The thumb of a cosmetic hand prosthesis is rigid and is set by hand. It must look like a thumb under a glove and weigh little. 150 a year.

Datum: the swivel, a 4 mm screw running toward the fingers and 6 degrees up toward the back. Angles about it run from the little finger's side toward the back, with the thumb at mid-setting.
- The shell's fork is 14 mm wide inside, with a 0.5 mm friction washer at each face and 6.4 mm of radius for a hub. Its lugs reach 6 mm from the axis outward and palmward. Clamping: 1000 N.
- The tip lies 73 mm toward the fingers, 47 mm outward and 49 mm palmward.
- From here it turns 35 degrees to face the fingers and 45 degrees to lie flat. The shell offers two stops: a face at 105 degrees, from 6.4 to 10 mm radius, and a flat along 191 degrees, 5.2 mm off the axis.
- Facing the fingers, it must clear a 6.5 mm coil spring that passes 9 mm inward of the swivel and, moving as the hand closes, 9 to 14 mm palmward of it.
- Load: 60 N near the tip.

A natural outline, a hollow inside and a hub in one piece point to powder-printed PA12. The shaft is hollow for most of its length with 2.8 mm walls, which saves mass. Two windows at the root, one on each side, let the powder out.

The hub is 13 mm long, so that with two washers it fills the 14 mm fork, and has 6 mm radius. A neck, 10.4 mm thick at the hub, leads out to the shaft, which lies well outside the fork. One side of that neck meets the shell's flat when the thumb lies flat. For the other end a dog stands out to 9.5 mm radius, from 40 to 70 degrees; after 35 degrees of turn it meets the face at 105. Both stops thus sit at the hub and need no extra pieces.

The root is cut back round the fork's lugs, and a scoop clears the coil spring when the thumb faces the fingers. The joint between neck and shaft needs a proof load at 60 N.

CAD program (CadQuery, mm):

```python
"""Thumb at mid-setting, in the hand's frame: the swivel lies at SWIVEL_AT, -X runs toward the fingers, +Y outward and +Z to the back."""

import math
import cadquery as cq

RUN = 0.1  # room round the screw, on the radius
SPRING_Y = 12
THUMB_AT, THUMB_LEAN, THUMB_TURN, THUMB_RAKE = (-27, 27.1, -8.6), (5, 4), 56, 38
THUMB = [(-3, -8.2, 8.2, -8.8, 9.4), (6, -10.3, 10.3, -11.4, 9.6), (20, -11.7, 11.8, -14.6, 6), (34, -10.5, 10.5, -16.3, 1.6),
         (50, -8.6, 8.9, -14.7, 2.4), (68, -7.3, 8.2, -10.8, 6.3), (92, -7.3, 8.2, -7.2, 7)]
THUMB_WINDOWS = {-1: [(19, -15.6), (18.4, -8.6), (12.5, -6), (6, -6.4), (6, -10.4), (14, -14)], 1: [(10, -0.8), (10.8, -3.8), (14.6, -10.2), (16.6, -9), (15.6, -4.4), (13.4, -0.8)]}
THUMB_WALL = 2.8
SCOOP_AT, SCOOP_TILT, SCOOP_LENGTH, SCOOP_SWING = (-30, -6.7), 12, 3.2, -55
THUMB_STEP, THUMB_STEP_DEPTH = (2.5, -2), 1.1  # the shoulder across the back of its root
SWIVEL_AT, SWIVEL_LEAN, THUMB_RANGE = (-27.5, 21, 3.6), (0.6, 6), (-35, 45)
HUB_R = 6
HUB_LENGTH = 13
NECK_ANGLE, NECK_HALF, DOG_R, DOG_SPAN, DOG_ANGLE = 236, 5.2, 9.5, 30, 55  # the shell's face stops the dog when the thumb faces the fingers, and its flat stops the neck when the thumb lies flat
NECK = [(3, -6.2, 6.2, -4.9, 4.9), (11, -6.6, 10, -5, 5), (21, -0.5, 13, -6, 6)]
SCREW_D = 4
OVERTRAVEL_SPRING_D = 6.5  # the coil spring that the thumb's scoop clears

X, Y, Z = (1, 0, 0), (0, 1, 0), (0, 0, 1)


def polar(centre, radius, angle):
    return (centre[0] + radius * math.cos(math.radians(angle)), centre[1] + radius * math.sin(math.radians(angle)))


def turn(axis, angle):
    return cq.Location((0, 0, 0), axis, angle)


def plane(place):
    origin, x, z = (cq.Vector((place * cq.Location(p)).toTuple()[0]) for p in ((0, 0, 0), X, Z))
    return cq.Plane(origin, x - origin, z - origin)


def spots(lengths, shares):
    """Where rising shares of the whole run fall along a chain of lengths, as (link, part of that link)."""
    total, run, k, found = sum(lengths), 0, 0, []
    for share in shares:
        s = total * share
        while k < len(lengths) - 1 and run + lengths[k] <= s:
            run, k = run + lengths[k], k + 1
        found.append((k, (s - run) / lengths[k]))
    return found


def section(row, count, warp, seam):
    """A full-cornered oval across X, as one closed curve."""
    x, y0, y1, z0, z1, full, mid = row
    fine = []
    for k in range(721):
        c, s = math.cos(math.radians(seam + k / 2)), math.sin(math.radians(seam + k / 2))
        n, high = (full[0], z1 - mid) if s > 0 else (full[1], mid - z0)
        r = (abs(c) ** n + abs(s) ** n) ** (-1 / n)
        fine.append(cq.Vector(x, (y0 + y1) / 2 + (y1 - y0) / 2 * r * c, mid + high * r * s))
    lengths = [(b - a).Length for a, b in zip(fine, fine[1:])]
    points = [warp(fine[i] + (fine[i + 1] - fine[i]) * t) for i, t in spots(lengths, [k / count for k in range(count)])]
    return cq.Wire.assembleEdges([cq.Edge.makeSpline(points, periodic=True, parameters=list(range(count + 1)))])


def curve(rows, steps):
    """The row at any distance along rows, on curves that never overshoot them."""
    flat = [(*r[:5], *r[5], r[6]) for r in rows]
    rates = [[(v - u) / h for u, v in zip(a, b)] for a, b, h in zip(flat, flat[1:], steps)]
    slopes = [rates[0], *([2 * p * q / (p + q) if p * q > 0 else 0 for p, q in zip(a, b)] for a, b in zip(rates, rates[1:])), rates[-1]]

    def row(s):
        k = 0
        while k < len(steps) - 1 and s > steps[k]:
            s, k = s - steps[k], k + 1
        t, h = s / steps[k], steps[k]
        r = [(1 + 2 * t) * (1 - t) ** 2 * a + t * (1 - t) ** 2 * h * p + t * t * (3 - 2 * t) * b + t * t * (t - 1) * h * q for a, b, p, q in zip(flat[k], flat[k + 1], slopes[k], slopes[k + 1])]
        return (*r[:5], (r[5], r[6]), r[7])
    return row


def body(rows, full, warp, start=None, end=None, count=24, sections=22, seam=-90):
    """A smooth solid along X through rows (x, y0, y1, z0, z1); start and end = (depth, closing in y, closing in z) round that end off."""
    rows = [(*r, (full, full), (r[3] + r[4]) / 2) for r in rows]
    first, last = rows[0][0], rows[-1][0]
    row = curve(rows, [b[0] - a[0] for a, b in zip(rows, rows[1:])])

    def closed(x):
        _, y0, y1, z0, z1, n, mid = row(x - first)
        for how, inside in ((start, x - first), (end, last - x)):
            if how and inside < how[0]:
                shut = 1 - math.sqrt(1 - (1 - inside / how[0]) ** 2)
                dy = (y1 - y0) / 2 * shut * how[1]
                y0, y1, z0, z1 = y0 + dy, y1 - dy, z0 + (mid - z0) * shut * how[2], z1 - (z1 - mid) * shut * how[2]
        return (x, y0, y1, z0, z1, n, mid)
    a, b = first + (0.006 * start[0] if start else 0), last - (0.006 * end[0] if end else 0)
    fine = [closed(a + (b - a) * (1 - math.cos(math.pi * k / 300)) / 2) for k in range(301)]
    lengths = [math.hypot(q[0] - p[0], 1.5 * max(abs(v - u) for u, v in zip(p[1:5], q[1:5]))) for p, q in zip(fine, fine[1:])]
    stations = [fine[i][0] + (fine[i + 1][0] - fine[i][0]) * t for i, t in spots(lengths, [k / (sections - 1) for k in range(sections)])]
    return cq.Solid.makeLoft([section(closed(x), count, warp, seam) for x in stations])


THUMB_PLACE = cq.Location(THUMB_AT) * turn(Z, 180 + THUMB_LEAN[0]) * turn(Y, THUMB_LEAN[1]) * turn(X, -THUMB_TURN)
SWIVEL = cq.Location(SWIVEL_AT) * turn(Z, 180 + SWIVEL_LEAN[0]) * turn(Y, 90 - SWIVEL_LEAN[1]) * turn(Z, 90)

shaft, swivel = plane(THUMB_PLACE * turn(Y, THUMB_RAKE)), plane(SWIVEL)
neck = plane(SWIVEL * turn(Z, NECK_ANGLE) * turn(X, 90))

part = cq.Workplane(obj=body(THUMB, 2.3, shaft.toWorldCoords, start=(2, 0.3, 0.3), end=(11, 1, 1), count=28, sections=34, seam=90))

root = [(x, y0 + THUMB_STEP_DEPTH, y1 - THUMB_STEP_DEPTH, z0 + THUMB_STEP_DEPTH, z1) for x, y0, y1, z0, z1 in THUMB[:2]]
step = (
    cq.Workplane(shaft)
    .transformed(offset=(THUMB_STEP[0] - 10, 0, THUMB_STEP[1] - 15))
    .box(10, 30, 15, centered=(False, True, False))
    .cut(cq.Workplane(obj=body(root, 2.3, shaft.toWorldCoords, sections=4, seam=90)))
)
part = part.cut(step)
part = part.union(cq.Workplane(obj=body(NECK, 3, neck.toWorldCoords, sections=8)))

# Room for the fork's lugs and the shell's edge; then the hub with its dog
flank = polar((0, 0), NECK_HALF - 0.2, NECK_ANGLE - 90)
edge = polar(flank, 12.5, NECK_ANGLE)
room = (
    cq.Workplane(swivel)
    .circle(HUB_R + 0.7)
    .extrude(25, both=True)
    .polyline([flank, edge, polar(edge, 10, NECK_ANGLE - 50), polar(flank, 8, NECK_ANGLE - 90)])
    .close()
    .extrude(25, both=True)
)
part = part.cut(room)

hub = (
    cq.Workplane(swivel)
    .circle(HUB_R)
    .extrude(HUB_LENGTH / 2, both=True)
    .moveTo(0, 0)
    .lineTo(*polar((0, 0), DOG_R, DOG_ANGLE - DOG_SPAN / 2))
    .threePointArc(polar((0, 0), DOG_R, DOG_ANGLE), polar((0, 0), DOG_R, DOG_ANGLE + DOG_SPAN / 2))
    .close()
    .extrude(HUB_LENGTH / 2, both=True)
    .moveTo(*polar((0, 0), 5, NECK_ANGLE))
    .slot2D(10 + 2 * NECK_HALF, 2 * NECK_HALF, NECK_ANGLE)
    .extrude(HUB_LENGTH / 2, both=True)
    .cut(cq.Workplane(swivel).circle(SCREW_D / 2 + RUN).extrude(HUB_LENGTH, both=True))
)
part = part.union(hub)

# hollow for most of its length
hollow = [(x, y0 + THUMB_WALL, y1 - THUMB_WALL, z0 + THUMB_WALL, z1 - THUMB_WALL) for x, y0, y1, z0, z1 in THUMB[1:6]]
part = part.cut(cq.Workplane(obj=body(hollow, 2.3, shaft.toWorldCoords, start=(8, 0.7, 0.7), end=(6, 1, 1), sections=18, seam=90)))

for way, corners in THUMB_WINDOWS.items():
    window = cq.Sketch().polygon([*corners, corners[0]]).vertices().fillet(1)
    part = part.cut(
        cq.Workplane(plane(THUMB_PLACE * turn(X, 90)))
        .workplane(offset=-way * 4.6)
        .placeSketch(window)
        .extrude(-way * 12)
    )

# Scoop that clears the overtravel spring when the thumb is opposed
r = OVERTRAVEL_SPRING_D / 2 + 0.4
tip = polar((0, 0), 10, SCOOP_SWING)
scoop = (
    cq.Workplane(plane(cq.Location((SCOOP_AT[0], SPRING_Y, SCOOP_AT[1])) * turn(Y, SCOOP_TILT - 90)))
    .moveTo(-SCOOP_LENGTH - r, 0)
    .threePointArc(polar((-SCOOP_LENGTH, 0), r, 135), (-SCOOP_LENGTH, r))
    .lineTo(0, r)
    .threePointArc(polar((0, 0), r, 90 + SCOOP_SWING / 2), polar((0, 0), r, 90 + SCOOP_SWING))
    .lineTo(*polar(tip, r, SCOOP_SWING + 90))
    .threePointArc(polar(tip, r, SCOOP_SWING), polar(tip, r, SCOOP_SWING - 90))
    .lineTo(0, -r / math.cos(math.radians(SCOOP_SWING)))
    .lineTo(0, -10)
    .lineTo(-SCOOP_LENGTH - r, -10)
    .close()
    .extrude(25, both=True)
    .rotate(swivel.origin, swivel.origin + swivel.zDir, THUMB_RANGE[0])
)
result = part.cut(scoop)
```
